Background: the head of a swing robot is a welded box of 6 mm steel plate, open at the back. It holds a heavy motor and is shaken by a 2.1 kN pull that turns with the arm. Its side and bottom walls need stiffening between the pivot and the front.

- The box is 246 mm wide outside. From the pivot axis, its bottom face lies 247 mm down.
- Stiffening is wanted on both sides and the bottom, up to about the height of the pivot; the top must stay free.
- Neighbouring stiffeners are 74 mm apart.
- Keep within 45 mm of the walls.
- The part is welded to the finished box, whose width varies by a few tenths.
- Two per machine, 20 a year.

A flat U, standing on edge round the box, stiffens three walls with one piece and carries the stiffness round both lower corners. Separate strips would need joints there.

I cut it by laser from 6 mm S235, the same thickness as the walls, which suits the weld. The band is about 38 mm deep. A 74 mm strip of bare wall has a second moment of 74 × 6³/12 = 1,330 mm⁴; the band alone has 6 × 37.6³/12 = 26,600 mm⁴, twenty times as much.

The opening is 246.8 mm wide, so the U slides over the box from below with 0.4 mm a side and seats on the bottom. The arms end 10 mm above the pivot axis, with slightly sloped tips. The two outer corners are rounded to 30 mm.

The model, in FreeCAD:

```python
"""Head fin."""

import math

import FreeCAD as App
import Part
from FreeCAD import Vector

UP = Vector(0, 0, 1)
RIB_T = 6
RIB_GAP = 0.4
HEAD_X = 123
HEAD_LOW = -247
FIN_W = 38
FIN_TOP = 10


def outline(*corners):
    """A polygon through (x, y) or (x, y, corner radius)."""
    points = [Vector(c[0], c[1], 0) for c in corners]
    edges = []
    first = last = None
    for i, corner in enumerate(corners):
        point = points[i]
        start = end = point
        arc = None
        if len(corner) > 2:
            radius = corner[2]
            back = (points[i - 1] - point).normalize()
            ahead = (points[(i + 1) % len(points)] - point).normalize()
            half = back.getAngle(ahead) / 2
            setback = radius / math.tan(half)
            start = point + back * setback
            end = point + ahead * setback
            middle = point + (back + ahead).normalize() * (radius / math.sin(half) - radius)
            arc = Part.Arc(start, middle, end).toShape()
        if last is None:
            first = start
        else:
            edges.append(Part.LineSegment(last, start).toShape())
        if arc is not None:
            edges.append(arc)
        last = end
    edges.append(Part.LineSegment(last, first).toShape())
    return Part.Face(Part.Wire(edges))


def u_outline(inner, outer, back, throat, tip, radius, taper=0):
    """A rib round three sides of a box, open toward +y."""
    return outline((-outer, back, radius), (outer, back, radius), (outer, tip - taper, 3), (inner, tip), (inner, throat), (-inner, throat), (-inner, tip), (-outer, tip - taper, 3))


def fin_outline():
    return u_outline(HEAD_X + RIB_GAP, HEAD_X + FIN_W, HEAD_LOW - FIN_W, HEAD_LOW, FIN_TOP, 30, 8)


fin = fin_outline().extrude(UP * RIB_T)

result = fin
Part.show(result)
```
